A floor-standing laboratory furnace has a cabinet frame with four corner posts, 40 mm square, and needs bars that run from front to back between them at three heights on each side. The posts' facing sides are 600 mm apart; brackets 30 mm wide meet the bars' upper and lower faces with an M8 screw 42 mm from each post, trays lie on four of the bars with M8 screws 95, 300 and 505 mm from the front post, and one bar holds a screen's arm on its outer face with M8 screws at 283 and 367 mm. Foot plates meet the undersides of the two lowest bars with an M8 screw 40 mm from each post, and the left middle bar takes the frame's earth lug on its inner face, with an M8 screw 420 mm from the front post. The worst-placed tray puts about 800 N on one bar, the air is dry and indoors, and 120 bars are needed a year.

These bars differ only in where other things are screwed to them, and in one bare spot for the earth lug, so one sawn piece should serve all six places. I saw 40 x 40 mm aluminium profile to 600 mm and anodise it. Each of its four faces has a slot with an 8.2 mm mouth, 12.2 mm deep. Brackets, trays, foot plates, the earth lug and the screen's arm clamp on M8 nuts in these slots, so the bar needs no drilled holes and no left or right version. Anodising insulates, so on the bar that takes the earth lug I mask that face beforehand, over its full width and for 20 mm along the bar, with the lug's screw in the middle.

The 40 mm section matches the posts, so outer faces lie flush. Its second moment of area is about 126,000 mm⁴. With the whole 800 N taken at mid-span, it sags 800 × 600³ / (48 × 70,000 × 126,000) = 0.4 mm, which a tray tolerates. The lips over the slots are 4.5 mm thick, and the nuts pull against them. The saw cuts are square, because the ends butt against the posts.

The part in build123d (millimetres):

```python
"""Side rail. It lies along z with its middle at the origin; the end at the front post is z = -300."""

import functools
from build123d import *

CAB_D = 680
BAR = 40  # profile 40 x 40, slot 8
SLOT_W, SLOT_LIP, SLOT_DEEP, SLOT_ROOM, SLOT_SKIN, CORE_D = 8.2, 4.5, 12.2, 20, 2, 6.8
SLOT_FLOOR_W, SLOT_WING, BAR_R, BAR_VOID_D, BAR_VOID_PITCH = 9.6, 2.5, 2, 5, 29.5
POST_R = 6
SIDE_L = CAB_D - 2 * BAR
CUT = Mode.SUBTRACT
FOUR = range(0, 360, 90)


def outline(*points):
    """A face through points (u, v) or (u, v, corner radius); a negative radius is a chamfer."""
    with BuildSketch(mode=Mode.PRIVATE) as sketch:
        flat = [tuple(p[:2]) for p in points]
        area = sum(a[0] * b[1] - a[1] * b[0] for a, b in zip(flat, flat[1:] + flat[:1]))
        Polygon(*(flat if area > 0 else flat[::-1]), align=None)
        for u, v, radius in (p for p in points if len(p) == 3):
            (fillet if radius > 0 else chamfer)(sketch.vertices().sort_by_distance((u, v, 0))[0], abs(radius))
    return sketch.face()


def both_sides(*points):
    """A face that is symmetric about the v axis, from its right half."""
    return outline(*points, *[(-p[0], *p[1:]) for p in reversed(points)])


def t_slot(half, closed=False):
    """A slot 8 in the face at v = half; a closed one lies under a skin."""
    mouth, lip, floor = half - SLOT_SKIN * closed, half - SLOT_LIP, half - SLOT_DEEP
    return both_sides((SLOT_FLOOR_W / 2, floor), (SLOT_ROOM / 2, lip - SLOT_WING), (SLOT_ROOM / 2, lip), (SLOT_W / 2, lip), (SLOT_W / 2, mouth))


@functools.cache
def bar_section(corner_post=False):
    """Profile 40 x 40; a corner post is closed toward +x and +y."""
    with BuildSketch() as section:
        half = BAR / 2
        add(outline((half, half, POST_R if corner_post else BAR_R), (-half, half, BAR_R), (-half, -half, BAR_R), (half, -half, BAR_R)))
        for angle in FOUR:
            add(t_slot(half, corner_post and angle in (0, 270)), rotation=angle, mode=CUT)
        Circle(CORE_D / 2, mode=CUT)
        with GridLocations(BAR_VOID_PITCH, BAR_VOID_PITCH, 2, 2):
            Circle(BAR_VOID_D / 2, mode=CUT)
    return section.face()


with BuildPart() as rail:
    extrude(bar_section(), SIDE_L / 2, both=True)

result = rail.part
```
